- Slides in an air valve under a finger button and carries its two seals. Each product has two, so 40,000 a year.
- Positions run inward from the valve's mouth, at rest. Stroke: 5 mm inward.
- Bore: 4.7 mm in diameter from 0.7 to 8.2 mm, 3.7 mm from 11.2 to 16.2 mm, wider beyond. Closed end at 19.5 mm in the shorter of the two valves.
- Seals: a 3 × 1 O-ring centred at 2.6 mm and a 2 × 1 ring at 12 mm, squeezed 10 to 20%.
- Air enters or leaves through a 1.2 mm port at 9.3 mm and must pass along the stem between the rings.
- Button: polypropylene, with a blind hole, 2.9 mm in diameter and 8.5 mm deep, its face 7 mm outside the mouth. It must never work loose.
- Ring drag reaches 2.6 N when dry. Humid air, traces of ethanol.

Two seals on one axis call for concentric grooves, so the stem is turned from bar. Stainless 303 cuts freely and stands the damp.

Groove diameters of 3.05 and 2.05 mm leave each ring 0.825 mm of height, a 17.5% squeeze. They are 1.3 mm wide, so the rubber fills about 73% of the space and can still deform.

Lands of 4.64 and 3.64 mm run with 0.06 mm of play and centre the rings. Between them the stem narrows to 3.3 mm. In the 3.7 mm bore that leaves π/4 × (3.7² − 3.3²) = 2.2 mm² for air, twice the port's 1.1 mm².

The 3 mm shank is 8 mm long and presses into the 2.9 mm hole until the body's shoulder meets the button. A smooth shank could work loose: polypropylene creeps, so the grip of the 0.1 mm interference fades, while dry rings pull on the joint with up to 2.6 N at each return. So the middle 6 mm of the shank has a diamond knurl of 0.5 mm pitch, rolled up to 3.2 mm over its crests, which bite up to 0.15 mm into the hole's wall. The program draws the knurl as a plain cylinder over these crests. The inner end stops at 13.8 mm, so at full stroke it is still at least 0.7 mm off the closed end. Both ends are chamfered 0.3 mm.

CAD program (CadQuery, mm):

```python
"""Valve stem. Its body and its tip run in the two bores and centre the rings."""

import cadquery as cq

RINGS, BORES, GROOVES, GROOVE_W = (2.6, 12), (4.7, 3.7), (3.05, 2.05), 1.3  # soft, greased vent and seat O-rings, squeezed 17%: they drag 0.8 N, 2.6 if dry
PLAY, STEM_END, STEM_EDGE, SHANK_D, SHANK, SHOULDER_D, WAIST_X, WAIST_D = 0.06, 13.8, 0.3, 3, (-15, -7), 4.2, 4, 3.3
KNURL_D, KNURL = 3.2, (-14, -8)  # rolled diamond knurl of 0.5 pitch, drawn as a cylinder over its crests

body, tip = ((d - PLAY) / 2 for d in BORES)
steps = [(SHANK_D / 2, SHANK[0], KNURL[0]), (KNURL_D / 2, *KNURL), (SHANK_D / 2, KNURL[1], SHANK[1]), (body, SHANK[1], RINGS[0]), (SHOULDER_D / 2, RINGS[0], WAIST_X), (WAIST_D / 2, WAIST_X, RINGS[1]), (tip, RINGS[1], STEM_END)]
stem = (
    cq.Workplane("XZ")
    .polyline([(0, SHANK[0]), *[(r, z) for r, *ends in steps for z in ends], (0, STEM_END)])
    .close()
    .revolve(360, (0, 0, 0), (0, 1, 0))
    .faces("<Z or >Z")
    .edges()
    .chamfer(STEM_EDGE)
)
grooves = (
    cq.Workplane("XZ")
    .pushPoints([(d / 2, z) for d, z in zip(GROOVES, RINGS)])
    .rect(2, GROOVE_W, centered=(False, True))
    .revolve(360, (0, 0, 0), (0, 1, 0))
)

result = stem.cut(grooves)
```
